A robotic mower's cutting motor hangs in a round cup of 30 mm radius that moves up and down through a hole in the sealed chassis, and this piece must close the gap against water and wet grass without holding up the unit, which weighs only 8 N. With the lower clamping face at mid height as datum, it is gripped there in a 1.2 mm gap between 26 and 29 mm radius, and above on a fixed collar at 43 mm, of 49 mm inner and 52 mm outer radius, again in a 1.2 mm gap; a fixed sleeve of 33.2 mm radius hangs inside it down to 32 mm. The lower end travels 20 mm down and 30 mm up, and 30,000 pieces are needed a year.

A sliding seal would drag on so light a unit, so this is a bellows that only bends. Soft EPDM, 50 Shore A, stands water and weather.

Nine flanks 0.8 mm thick run between 36.5 and 46 mm radius, clear of both sleeve and collar by about 2 mm. At mid height each flank spans 4.6 mm; at the lowest point it opens to 6.8 mm. At the top 13 mm remain between the clamping faces, and the folded flanks need about 7. The upward pull at the lowest setting is estimated at 3 N, still to be tested.

Both ends are flanges 1.5 mm thick, squeezed to 1.2 mm, so they seal as they are clamped.

The mould's outer halves meet in a plane through the axis and open sideways, as the outer folds would lock in halves drawn along it. The inner folds must stretch by about 27 % to come off the core, which rubber allows.

The part in OpenSCAD (millimetres):

```openscad
/* Boot. A bellows of EPDM, 50 Shore A, that closes the tub, the sealed chassis, round the cup without rubbing on it, and folds into the tub's collar.
Heights are from the lawn, with the cup at mid height: the lower clamping face, the brief's datum, lies at z = 66. */

$fn = 180;

WALL = 3;
CUP_Z = 66;
WELL_R = 49;  // the collar in the tub's floor that the boot hangs in
WELL_Z = 109;
BOOT_R = [36.5, 46];
BOOT_FOLDS = 9;
BOOT_T = 0.8;
BOOT_FLANGE = [26, 1.5];  // flanges: bore of the lower one, thickness free

bore = BOOT_FLANGE[0];
t = BOOT_FLANGE[1];

// The middle of the boot's wall, from the top of the lower flange up to the tub's collar.
low = CUP_Z + t;
pitch = (WELL_Z - low) / BOOT_FOLDS;
line = [for (k = [0:BOOT_FOLDS]) [BOOT_R[k % 2], low + pitch * k]];

r0 = BOOT_R[0];
r1 = BOOT_R[1];
half = BOOT_T / 2 * norm([r1 - r0, pitch]) / pitch;

module boot() {
    rotate_extrude()
        polygon(concat(
            [[bore, CUP_Z], [r0 + half, CUP_Z]],
            [for (p = line) p + [half, 0]],
            [[WELL_R + WALL, WELL_Z], [WELL_R + WALL, WELL_Z + t], [r1 - half, WELL_Z + t]],
            [for (k = [BOOT_FOLDS:-1:0]) line[k] - [half, 0]],
            [[bore, low]]
        ));
}

boot();
```
